Between a mower's cutting motor and its blade disc sits this adaptor. Take the lower end of the motor's shaft as z = 0, with z up.

The shaft is 8 mm thick with one flat, 1 mm deep and 17.5 mm long, and an M4 thread in its end. The disc is held by two M4 screws from below, 17 mm from the axis on opposite sides, with its seats at z = -18. Each seat is a recess 11.8 mm across and 1.5 mm deep. Owners undo these screws to change the height of cut.

For that purpose the disc has other seats on posts, which rise to z = 13.5 at the same radius. Above, a fixed ring of the motor housing, 40.8 mm inside and 45.6 mm outside, hangs down to z = 19.5 from a roof at z = 26. It should form a barrier to wet grass with this part. The housing's bore is 58 mm there.

It turns at 2,500 rpm with up to 0.15 N m. One per mower, 50,000 a year.

The disc's tall posts decide the shape. The adaptor's plate must stay above z = 13.5, while the disc is held at z = -18. So the plate starts at z = 15, and two legs 33 mm long reach down to the seats.

Glass-filled nylon is stiff enough. At 0.15 N m each leg sees 0.15 / 0.034 = 4.4 N, which bends its root with about 1 MPa. The legs taper from 12.3 to 11.4 mm, so they leave the mould and enter the disc's recesses. They are cored from above to avoid thick plastic.

Owners will undo the screws many times, so each leg has a hole for a brass M4 insert.

The central boss grips the shaft and its flat over 14 mm, and the torque presses on the flat with less than 5 MPa. A screw in the shaft's end holds it, with a washer 12 mm across under the head. The head alone is 7 mm across and would bear only on the shaft.

The plate is 54 mm across with a rim 9 mm high. The rim stands round the housing's ring with about 2 mm of air, so grass has to turn twice before it reaches the seal.

CAD program (CadQuery, mm):

```python
"""Shaft adaptor. Two legs with M4 inserts carry the disc; the rim is one half of the labyrinth.

Origin on the shaft's axis at the height of the lawn, z up; the lower end of the shaft is at z = 78.5.
"""

import math
import cadquery as cq

WALL = 3
PRESS = 0.06
SHAFT_D = 8
FLAT_DEEP = 1
DISC_SEAT_Z = 60.5
LEG_R = 17
LEG_D = 11.6
ADAPTOR_Z, ADAPTOR_R, ADAPTOR_GRIP = 93.5, 27, 14
INSERT_HOLE = 5.6
INSERT_L = 8
CUTTER_Z = 107.5
CUTTER_SHAFT = 29


def slope(degrees):
    return math.tan(math.radians(degrees))


def turned(*points):
    """Revolves the outline (r, z) about Z."""
    return cq.Workplane("XZ").polyline(points).close().revolve(360, (0, 0, 0), (0, 1, 0))


def post(d, z0, z1, draft=0.75):
    """A round boss or hole, d across at z0 and narrowing by its draft toward z1."""
    far = d - 2 * abs(z1 - z0) * slope(draft)
    low, high = (d, far) if z1 > z0 else (far, d)
    bottom, top = min(z0, z1), max(z0, z1)
    return turned((0, bottom), (low / 2, bottom), (high / 2, top), (0, top))


def shaft_bore(length, mouth, end):
    """The bore for the 8 mm motor shaft with its flat: it grips over a length from its lower end, and opens by its draft toward the mouth."""
    r = (SHAFT_D - PRESS) / 2
    flat = SHAFT_D / 2 - FLAT_DEEP - PRESS / 2
    start = end + length
    opening = (mouth - start) * slope(0.6)
    section = (
        cq.Workplane("XZ")
        .polyline([(-SHAFT_D, end), (flat, end), (flat, start), (flat + opening, mouth), (-SHAFT_D, mouth)])
        .close()
        .extrude(SHAFT_D, both=True)
    )
    bore = turned((0, end), (r, end), (r, start), (r + opening, mouth), (0, mouth)).intersect(section)
    return bore.union(post(SHAFT_D + 1.2, mouth, mouth - 0.6, 45))


z, foot = ADAPTOR_Z, CUTTER_Z - CUTTER_SHAFT
adaptor = turned(
    (0, z), (ADAPTOR_R, z), (ADAPTOR_R - 0.2, z + 9), (ADAPTOR_R - 2.3, z + 9), (ADAPTOR_R - 2.5, z + WALL), (0, z + WALL)
).union(post(SHAFT_D + 6, z, foot))

for x in (LEG_R, -LEG_R):
    adaptor = (
        adaptor.union(post(LEG_D + 0.7, z, DISC_SEAT_Z).translate((x, 0, 0)))
        .cut(post(INSERT_HOLE, DISC_SEAT_Z, DISC_SEAT_Z + INSERT_L, 0).translate((x, 0, 0)))
        .cut(post(4.4, DISC_SEAT_Z + INSERT_L, DISC_SEAT_Z + INSERT_L + 1.5, 3).translate((x, 0, 0)))
        .cut(post(7, z + WALL, DISC_SEAT_Z + INSERT_L + 4, 0.75).translate((x, 0, 0)))
    )

result = adaptor.cut(shaft_bore(ADAPTOR_GRIP, z + WALL, foot))
```
